Two plastic axles in a toy's upright drive shaft must be joined end to end by a child, by hand.
- Both axles are crosses 4.7 mm across with 1.8 mm arms, on one vertical line.
- Datum: the top face of the frame below. The lower axle's end stands 7.6 mm above it; the upper axle comes down from above. Round the shaft, the face has a recess 6.2 mm across and 0.8 mm deep.
- The joint turns on that face at 135 rpm and carries the shaft's downward thrust.
- Torque reaches 0.33 N m when the mechanism is held.
- It must grip both axles against falling out, yet push on with no more than 25 N.
- 20,000 a year, used dry and indoors.

A plain round sleeve, 7.4 mm across and 15.8 mm long, has a cross socket 7.4 mm deep in each end. The 1 mm web between them stops both axles, so neither can be pushed too far and rob the other of grip.

The flanks carry the torque. With four arms at a mean radius of 1.6 mm, 330 N mm gives 52 N an arm, or about 6 MPa over the socket's 6.2 mm straight length. ABS takes that pressure; the twist in the slotted halves is to be tested.

Grip comes from elsewhere: only one pair of arms is tight, by 0.09 mm. A slot 1.2 mm wide through both sides of each socket lets its halves spring, which keeps the push to an estimated 10 to 20 N. The slots stop 1.2 mm short of the mouths, so a closed ring holds each end together. The mould parts lengthwise to form the slots, and a core draws out of each socket.

CAD program (CadQuery, mm):

```python
"""Axle joiner. Two sprung sockets; both axles bottom on the web between them.
The origin is the middle of the web, 8.1 mm above the frame's top face; z points up."""

from math import radians, tan
import cadquery as cq

PITCH = 8
DRAFT = 0.5
CORE_DRAFT = 1
CORE_SLOPE = tan(radians(CORE_DRAFT))
BEAM_W = 7.4
HOLE_D = 4.9
AXLE_D = 4.7
AXLE_ARM = 1.8
CROSS_D, CROSS_FREE_D, CROSS_ARM = AXLE_D - 0.09, 4.8, AXLE_ARM + 0.05  # a slit hub springs open by the 0.09: a push of 10 to 20 N
JOINER_LAND = 6.2
WINDOW_W = 1.2
JOINER_WEB = 1
LEAD_IN = 0.4
END_PLAY = 0.1
FLANGE_H = 1.2


def turned(*profile):
    """A solid of revolution about z, from (radius, z) corners."""
    return cq.Workplane("XZ").polyline(profile).close().revolve(360, (0, 0, 0), (0, 1, 0))


def cross_socket(depth, land):
    """A cross hole from its chamfered mouth on z = 0 down to a straight land. The flanks carry the torque; only the two arms along x grip."""
    ease, flank = depth - land, CROSS_ARM / 2
    side = [(flank, -depth), (flank, -ease), (flank + ease * CORE_SLOPE, -LEAD_IN), (flank + ease * CORE_SLOPE + LEAD_IN, 0)]
    outline = side + [(-u, z) for u, z in reversed(side)]

    def arms(plane, d):
        envelope = turned((0, -depth), (d / 2, -depth), (d / 2, -ease), (CROSS_FREE_D / 2 + 0.03, 0), (0, 0))
        return cq.Workplane(plane).polyline(outline).close().extrude(HOLE_D, both=True).intersect(envelope)

    return arms("YZ", CROSS_D).union(arms("XZ", CROSS_FREE_D))


def windows(z0, z1):
    """A slot through both sides of a round hub, so that its two halves spring."""
    return cq.Workplane("XY", origin=(0, 0, z0)).box(WINDOW_W, PITCH, z1 - z0, centered=(True, True, False))


half = PITCH - END_PLAY
end_r = BEAM_W / 2 - half * tan(radians(DRAFT))
socket = cross_socket(half - JOINER_WEB / 2, JOINER_LAND).translate((0, 0, half))
slot = windows(JOINER_WEB / 2, half - FLANGE_H)

part = turned((0, -half), (end_r, -half), (BEAM_W / 2, 0), (end_r, half), (0, half))
for angle in (0, 180):
    for tool in (socket, slot):
        part = part.cut(tool.rotate((0, 0, 0), (1, 0, 0), angle))

result = part
```
